Two upright plates, inner faces 116 mm apart, frame a 5.5 kg underwater vehicle and stand on the ground. Places are mm aft of its bow ring/above ground.
- M3 inserts, 5 mm outside, 8 long, from outboard: lift thruster 116/74, 158/74, 121/127, 153/127; stern thruster 187/87, 187/103; lamp 54/72, 76/72. Thrust 29 N each.
- M3 through: stern thruster and cap bracket 300/87, 300/103; tether bar 292.5/27, 299.5/31.
- M4 through: bracket 300/66; belly plate 99/24, 246/24; hull cradles 65/72, 264/72, in 6 mm sleeves.
- M6 trim weights: 56/20, 159/20, 216/18.
- Float (35, 279) and hull hoops (65, 264) seat at height 110; M4 from above into 6 mm cross dowels at 104.
- 6 mm cables pass through between 108 and 246, with fittings of 16 mm hexagon already potted on their ends. Ties: 284/36, 44, 52, 60; 205/36; 175/83.
- Sea water; 1,000 a year.

The interfaces spread over some 300 x 130 mm and nearly all lie in one plane, so this is a flat plate, routed from HDPE sheet. HDPE does not corrode and is lighter than water.

I make it 8 mm thick. That takes the inserts' full length, and leaves 1.75 mm either side of the 4.5 mm holes drilled down from the top edge to the cross dowels.

A skid 42 mm high and a rail from 79 to 110 are joined by two posts, and the window between them passes the cables. The rail deepens to 66 at the front, round the cradle and lamp holes. A 42 mm wide seat rises to 132 for the lift thruster's upper inserts. Inner corners have a radius of at least 3.5 mm, so a 6 mm cutter can run round them. Every hole is symmetrical through the thickness, so one plate serves both sides.

CAD program (CadQuery, mm):

```python
"""Side plate. Lies flat: x runs aft and y up."""

from math import cos, radians, sin
import cadquery as cq

CLEAR = {2: 2.4, 2.5: 2.7, 3: 3.4, 4: 4.5, 6: 6.6}
HULL_Z = 94
RING_T = 7
TUBE_LEN = 272
FLANGE_LIP = 5
CAP_T = 6
TUBE_Y = RING_T + FLANGE_LIP
CAP_Y = TUBE_Y + TUBE_LEN + FLANGE_LIP
STERN_Y = CAP_Y + CAP_T
PLATE_T = 8
RAIL_Y, RAIL_Z = (6, 311), (79, 110)
SKID_Y, SKID_H = (25, 311), 42
POST_Y, REAR_POST_Y = (86, 108), (246, 291)
LIFT_SEAT_W, LIFT_SILL_W, LIFT_SEAT_Z = 42, 56, (67, 132)
PLATE_CORNER, PLATE_ROOT = 5, 3.5
TIE_Y, TIE_Z, TIE_PITCH, TIE_HOLE_D = 284, 36, 8, 3  # cable ties on the rear post
WINDOW_TIES = {"lift": (205, SKID_H - 6, SKID_H + 1), "lamp": (175, RAIL_Z[0] + 4, RAIL_Z[0] - 1)}  # distance aft, height of the hole, height of the cable
CLAMP_Y = (65, 264)
CRADLE_FACE = (-28, -8)
CRADLE_SCREW = -22
TAB_Y, TAB_Z = 48, HULL_Z + CRADLE_FACE[0]  # the rail deepens behind the lamp
BELLY_Z = 20
BELLY_SCREW_Y = (99, 246)
BRACKET_T = 10
BRACKET_FOOT_Z, BRACKET_SEAT_Z, CLOSE_FIT = 66, 58, 0.1
BRACKET_Y = STERN_Y + BRACKET_T / 2
BAR_Y = 296
BAR_Z = 29
BAR_SCREWS = 8
GRIP_ANGLE = 30
BALLAST_Y, BALLAST_Z, TRIM_HOLE = (56, 159), 20, (216, 18)  # spare hole to trim against a payload at the bow
DOWEL_D, DOWEL_Z = 6, 104
PLATE_INSERT_PILOT = 4.2
FLOAT_SCREW_Y = (35, 279)
LIFT_Y = 137
LIFT_Z = 79
STERN_INLET_Y = 223
STERN_Z = 95
LIFT_HOLES = (42, 32)
LIFT_HOLE_Z = (-5, 48)
STERN_HOLES = 16
STERN_HOLE_Z = (-36, BRACKET_Y - STERN_INLET_Y)
LUG_SCREWS = 22
SIDES = (1, -1)


def polar(radius, angle):
    return radius * cos(radians(angle)), radius * sin(radians(angle))


LIFT_PATTERN = [(side * apart / 2, z) for apart, z in zip(LIFT_HOLES, LIFT_HOLE_Z) for side in SIDES]
STERN_PATTERN = [(side * STERN_HOLES / 2, z) for z in STERN_HOLE_Z for side in SIDES]
STERN_SEATS = [(STERN_INLET_Y + y, STERN_Z + z) for z, y in STERN_PATTERN]
INSERT_PATTERN = [(LIFT_Y + y, LIFT_Z + z) for y, z in LIFT_PATTERN] + STERN_SEATS[:2]
BRACKET_THREADS = {3: [z - HULL_Z for _, z in STERN_SEATS[2:]], 4: [BRACKET_FOOT_Z - HULL_Z]}  # size: heights above the hull's axis
CRADLE_PATTERN = [(y, HULL_Z + CRADLE_SCREW) for y in CLAMP_Y]
LUG_PATTERN = [(y, HULL_Z + CRADLE_SCREW) for y in (CLAMP_Y[0] - LUG_SCREWS / 2, CLAMP_Y[0] + LUG_SCREWS / 2)]
BAR_PATTERN = [(BAR_Y + y, BAR_Z + z) for y, z in (polar(side * BAR_SCREWS / 2, GRIP_ANGLE) for side in SIDES)]
RAIL_DOWEL_Y = (*FLOAT_SCREW_Y, *CLAMP_Y)
SIDE_HOLES = {  # diameter: places along and up the side plate
    CLEAR[4]: [(y, BELLY_Z + PLATE_T / 2) for y in BELLY_SCREW_Y],
    CLEAR[6]: [*[(y, BALLAST_Z) for y in BALLAST_Y], TRIM_HOLE],
    DOWEL_D + CLOSE_FIT: [(y, DOWEL_Z) for y in RAIL_DOWEL_Y] + CRADLE_PATTERN,
    PLATE_INSERT_PILOT: INSERT_PATTERN + LUG_PATTERN,
    3 + CLOSE_FIT: [(BRACKET_Y, HULL_Z + rise) for rise in BRACKET_THREADS[3]] + BAR_PATTERN,
    4 + CLOSE_FIT: [(BRACKET_Y, BRACKET_FOOT_Z)],
    TIE_HOLE_D: [(TIE_Y, TIE_Z + k * TIE_PITCH) for k in range(4)] + [tie[:2] for tie in WINDOW_TIES.values()]}


def outline(points, thickness):
    """A flat body with its corners through (x, y, corner radius)."""
    body = cq.Workplane("XY").polyline([p[:2] for p in points]).close().extrude(thickness)
    for x, y, radius in points:
        corner = cq.selectors.NearestToPointSelector((x, y, thickness / 2))
        body = body.edges("|Z").edges(corner).fillet(radius)
    return body


def about(size, centre=0):
    return centre - size / 2, centre + size / 2


def side_plate_blank():
    (bow, stern), (low, high), c, r = RAIL_Y, RAIL_Z, PLATE_CORNER, PLATE_ROOT
    (s0, s1), sill = about(LIFT_SEAT_W, LIFT_Y), LIFT_Y + LIFT_SILL_W / 2
    body = outline([(SKID_Y[0], 0, c), (SKID_Y[1], 0, c), (SKID_Y[1], SKID_H, r), (REAR_POST_Y[1], SKID_H, r), (REAR_POST_Y[1], BRACKET_SEAT_Z, c), (stern, BRACKET_SEAT_Z, c), (stern, high, r),
                    (s1, high, c), (s1, LIFT_SEAT_Z[1], r), (s0, LIFT_SEAT_Z[1], r), (s0, high, c), (bow, high, r), (bow, low, r),
                    (TAB_Y, low, r), (TAB_Y, TAB_Z, r), (POST_Y[0], TAB_Z, c), (POST_Y[0], SKID_H, c), (SKID_Y[0], SKID_H, c)], PLATE_T)
    window = outline([(POST_Y[1], SKID_H, r), (REAR_POST_Y[0], SKID_H, r), (REAR_POST_Y[0], low, r), (sill, low, r), (sill, LIFT_SEAT_Z[0], r), (POST_Y[1], LIFT_SEAT_Z[0], r)], PLATE_T)
    return body.cut(window)


plate = side_plate_blank()
for d, places in SIDE_HOLES.items():
    plate = plate.cut(cq.Workplane("XY").pushPoints(places).circle(d / 2).extrude(PLATE_T))

rail_screws = (
    cq.Workplane("XZ", origin=(0, RAIL_Z[1], 0))
    .pushPoints([(y, PLATE_T / 2) for y in RAIL_DOWEL_Y])
    .circle(CLEAR[4] / 2)
    .extrude(RAIL_Z[1] - (DOWEL_Z - DOWEL_D))
)

result = plate.cut(rail_screws)
```
